- Carries a circuit board on one side of a warehouse vehicle, and a small computer of 420 g on the other.
- Datum: vehicle's centre line and mid-length for y and x; the top of a steel ledge as z 0; mm.
- Ledge: x 208 to 272, y 113 to 137, with two M5 threads at (218, 127) and (262, 127). The other side mirrors this in y.
- Board and computer share one pattern: four M3 pillars, 10 high with a 4.2 mm foot, at 76 x 86 about (232, 171).
- A battery's side lies at y 111 and is lifted out past the part.
- A suspension lever at y 203 to 215 swings up to z -2.
- Shocks of 5 g from floor joints.
- The order is for 1,200 a year.

The ledge gives support along one edge only, and the lever leaves no room for a rib below the far side. So the tray is a flat plate that cantilevers outward: 90 x 106 mm of 2.5 mm 5052, laser-cut.

At 5 g the computer pulls with 21 N about 34 mm beyond the ledge. That is 700 N·mm over 94 mm³, or under 8 MPa.

The inner edge lies at y 115, 4 mm clear of the battery as it is lifted past. The outer edge at y 221 takes in the far pillars at y 214.

Two 5.5 mm holes fit the ledge's threads, and four 4.2 mm holes take the pillars' pressed feet. With no bend and no countersink, the same plate turned over fits the other side, so there is one part to cut and stock.

The model, in FreeCAD:

```python
"""Tray."""

import math

import FreeCAD as App
import Part
from FreeCAD import Vector

SIDES = (-1, 1)
UP = Vector(0, 0, 1)


def corners_of(dx, dy, about=(0, 0)):
    return [(about[0] + i * dx / 2, about[1] + j * dy / 2) for i in SIDES for j in SIDES]


M5_CLEAR = 5.5
RIB_Y = 113
LEDGE_X = (208, 272)
TRAY_X, TRAY_W, TRAY_T, TRAY_Y = 232, 90, 2.5, (RIB_Y + 2, 221)
TRAY_SCREWS = corners_of(44, 254, (sum(LEDGE_X) / 2, 0))
BOARD_HOLES = (76, 86)
BOARD_Y = 171
STANDOFF_D = 4.2
STANDOFFS = [p for s in SIDES for p in corners_of(*BOARD_HOLES, (TRAY_X, s * BOARD_Y))]


def rounded(xs, ys, r):
    (x0, x1), (y0, y1) = xs, ys
    k = r * (1 - math.sqrt(0.5))
    edges = [
        Part.LineSegment(Vector(x0 + r, y0, 0), Vector(x1 - r, y0, 0)),
        Part.Arc(Vector(x1 - r, y0, 0), Vector(x1 - k, y0 + k, 0), Vector(x1, y0 + r, 0)),
        Part.LineSegment(Vector(x1, y0 + r, 0), Vector(x1, y1 - r, 0)),
        Part.Arc(Vector(x1, y1 - r, 0), Vector(x1 - k, y1 - k, 0), Vector(x1 - r, y1, 0)),
        Part.LineSegment(Vector(x1 - r, y1, 0), Vector(x0 + r, y1, 0)),
        Part.Arc(Vector(x0 + r, y1, 0), Vector(x0 + k, y1 - k, 0), Vector(x0, y1 - r, 0)),
        Part.LineSegment(Vector(x0, y1 - r, 0), Vector(x0, y0 + r, 0)),
        Part.Arc(Vector(x0, y0 + r, 0), Vector(x0 + k, y0 + k, 0), Vector(x0 + r, y0, 0)),
    ]
    return Part.Face(Part.Wire([e.toShape() for e in edges]))


def drilled(shape, places, d, depth):
    return shape.cut([Part.makeCylinder(d / 2, 3 * depth, Vector(x, y, -depth)) for x, y in places])


def tray_outline():
    """The right one; the left one is the same plate turned over."""
    return rounded((TRAY_X - TRAY_W / 2, TRAY_X + TRAY_W / 2), TRAY_Y, 3)


TRAY_HOLES = {d: [(x, y) for x, y in points if y > 0] for d, points in ((M5_CLEAR, TRAY_SCREWS), (STANDOFF_D, STANDOFFS))}

part = tray_outline().extrude(UP * TRAY_T)
for d, points in TRAY_HOLES.items():
    part = drilled(part, points, d, TRAY_T)

result = part
Part.show(result)
```
